On its way to the thumb's outer joints, a rope has to pass the knuckle of a robotic hand without leaving its lane. It needs a small free-running wheel there.

Positions are along the knuckle's 3 mm hardened pin, from the thumb's middle. The wheel's space runs from −1.0, where the knuckle's own pulley turns, to a cheek at −5.2. The rope, 0.8 mm thick, lies at −2.6 and 4 mm from the axis, and if slack it comes back from the pulley's side. Four thin sensor wires cross the axis at −4.4, in the same space, about 3.8 mm from the pin's centre; they must stay apart from the rope. The rope comes to the wheel from a guide pulley in the same lane, 9.4 mm across and 9.6 mm away between centres.

The rope pulls 191 N, or 330 N at overload, and wraps up to 75 degrees at full bend. The motion is slow: the knuckle bends to and fro over 80 degrees, and curling the outer joints draws the rope by 7 mm, which turns the wheel by another 100 degrees. There is grease on the pin, and no seal. Make 300 a year.

The load is high, the motion slow and the space short, so the wheel is its own bearing: phosphor bronze, turned from bar and reamed to 3.05 mm to run greased on the hardened pin. A separate bush would only thin the wall under the groove.

At overload the rope presses with 2 × 330 × sin 37.5° = 400 N. The rope needs barely 2.5 mm of width, but the bore runs on to 4.1 mm, nearly the whole space. Less a countersink of 0.2 mm, that brings the pressure down to 400 / (3 × 3.9) = 34 MPa and keeps the wheel from tilting, as the groove lies 0.6 mm from the middle of the length that bears.

The rest of that length is a waist, 5.6 mm across, over which the sensor wires pass. A 0.45 mm rim stands between them and the rope. It rises only 0.3 mm over the rope, as it clears the guide pulley by just 0.2 mm.

The groove is round-bottomed. Its flank toward the knuckle's pulley flares by 30 degrees to gather a slack rope; the one toward the wires is upright, to keep the rope from climbing that way.

The part in CadQuery (millimetres):

```python
"""Thumb idler. Z = 0 is its face beside the knuckle's pulley, 1.05 mm from the thumb's middle; Z runs along the pin toward the cheek."""

import math
import cadquery as cq

GAP = 5.2
PIN_SINK = 0.2
ROPE_D = 0.8
IDLER_R = 4
SHEAVE, GROOVE_R, LIP, WAIST_D, PULLEY_BORE, END_PLAY = 2, 0.5, 0.7, 5.6, 3.05, 0.05  # lip: the rim over the rope's centre
IDLER_FLANKS = (30, 0)  # degrees; the idler's first flank faces the knuckle's pulley, its second the wires
ARBOR = GAP - END_PLAY - SHEAVE / 2
IDLER_LANE = -2.6
IDLER_RIM = 2.5
IDLER_DISC = 0.45
IDLER_FACE, IDLER_LENGTH = -SHEAVE / 2 - END_PLAY, ARBOR - END_PLAY


def idler(radius):
    """A sheave with a long bore and a waist that the sensor wires pass."""
    rim, centre = radius + LIP, radius - ROPE_D / 2 + GROOVE_R
    z = IDLER_FACE - IDLER_LANE
    a, b = (math.radians(flank) for flank in IDLER_FLANKS)
    middle = (a - b) / 2
    return (
        cq.Workplane("XZ")
        .lineTo(rim, 0)
        .lineTo(rim, z - GROOVE_R / math.cos(a) - math.tan(a) * (rim - centre))
        # the round-bottomed rope groove
        .lineTo(centre - GROOVE_R * math.sin(a), z - GROOVE_R * math.cos(a))
        .threePointArc(
            (centre - GROOVE_R * math.cos(middle), z + GROOVE_R * math.sin(middle)),
            (centre - GROOVE_R * math.sin(b), z + GROOVE_R * math.cos(b)),
        )
        .lineTo(rim, IDLER_RIM - IDLER_DISC)
        .lineTo(rim, IDLER_RIM)
        .lineTo(WAIST_D / 2, IDLER_RIM)
        .lineTo(WAIST_D / 2, IDLER_LENGTH)
        .lineTo(0, IDLER_LENGTH)
        .close()
        .revolve(360, (0, 0), (0, 1))
        # the bore, its mouth countersunk
        .faces("<Z")
        .workplane(origin=(0, 0, 0))
        .hole(PULLEY_BORE)
        .faces("<Z")
        .edges(cq.selectors.RadiusNthSelector(0))
        .chamfer(PIN_SINK)
    )


result = idler(IDLER_R)
```
